Inside the screw cap of a culture flask, something must seal against the neck. That is this part's whole job, 500,000 times a year.

- It sits in a round well in the cap, 29.2 mm wide at the mouth and 29.1 mm at the seat, and snaps in past a 28.4 mm bead. The well's depth can follow the part, up to 4 mm.
- The neck's polystyrene lip is 28 mm outside, with a 25 mm bore and a small lead-in.
- Screwing down moves the lip 1.1 mm into the part, and 0.75 mm at a click felt just before the end.
- It must already seal at the click, with 0.4 mm of height error in all.
- The lip turns against it, so it must not drag.
- Medium touches it; 4 to 37 °C, gamma sterilised.

A travel of 1.1 mm at hand torque calls for a soft, compressible material; solid rubber would need far more force. I choose closed-cell polyethylene foam with a solid skin on both faces. The skin gives the lip a smooth face to slide on.

At 3 mm thick, the foam is squeezed 25% at the click and 37% when tight. With 0.4 mm of error, 0.35 mm of squeeze is still left at the click.

The shape is a plain disc punched from sheet, so the sheet sets the thickness and there is no mould to pay for. Its 29.1 mm diameter fills the seat and lies 0.35 mm behind the bead all round. A full disc also covers the cap's crown, which a ring would leave open to the medium.

CAD program (FreeCAD, mm):

```python
"""Liner."""

import FreeCAD as App
import Part
from FreeCAD import Vector

LINER_D = 29.1
LINER_T = 3

liner = Part.makeCylinder(LINER_D / 2, LINER_T)

result = liner
Part.show(result)
```
